- Purpose: to fasten a polyurethane stop pad to an iron lug on a robot's arm. The pad is moulded onto this part and bonds to its face.
- Pad: 20 × 20 mm, 16 mm high, with two open wells of Ø7.5 mm for screw heads.
- Lug: a flat cast end that backs the pad's outline except along one edge, where the casting's draft leaves a strip of up to 1.7 mm unbacked, with two M4 threads, 10.5 mm deep, at (−4, −4) and (4, 4) mm from the pad's middle.
- Load: the arm's drive can press the pad with 24 kN. The heads must stay far below the pad's striking face.
- Worn pads are exchanged with a hex key.
- Surroundings: coolant mist.
- Number: two a robot, 1,200 a year.

Screws can't clamp soft polyurethane reliably, so they clamp a steel plate under it. The plate has the pad's 20 mm square outline and two 4.5 mm holes under the wells. The M4 heads sit directly on steel, 12 mm below the striking face.

The lug backs all of the plate but a strip of up to 1.7 mm at one edge. Where it is backed, the plate is only squeezed: 24,000 N over the pad's 308 mm² is 78 MPa. The strip bends: 78 × 1.7² / 2 = 113 N mm on each millimetre of edge, over a section modulus of 3² / 6 = 1.5 mm³, is 75 MPa. Mild steel is enough. At 3 mm thick it is stiff enough to spread the clamping between two screws, and an M4 × 12 still enters the lug by 9 mm.

It is laser-cut, then tumbled to take off the burr that would cut into the pad. Corners have a 2 mm radius. Zinc plating protects the edges that the pad leaves bare.

CAD program (CadQuery, mm):

```python
"""Stop pad plate."""

import cadquery as cq

CLEAR = {3: 3.4, 4: 4.5, 5: 5.5, 6: 6.6, 8: 9, 10: 11, 12: 13.5}
STOP_PAD = 20
STOP_PLATE_T = 3
STOP_PAD_SCREWS = [(s * 4, s * 4) for s in (-1, 1)]

plate = (
    cq.Workplane("XY")
    .rect(STOP_PAD, STOP_PAD)
    .extrude(STOP_PLATE_T)
    .edges("|Z")
    .fillet(2)
    .faces(">Z")
    .workplane(origin=(0, 0, 0))
    .pushPoints(STOP_PAD_SCREWS)
    .hole(CLEAR[4])
)

result = plate
```
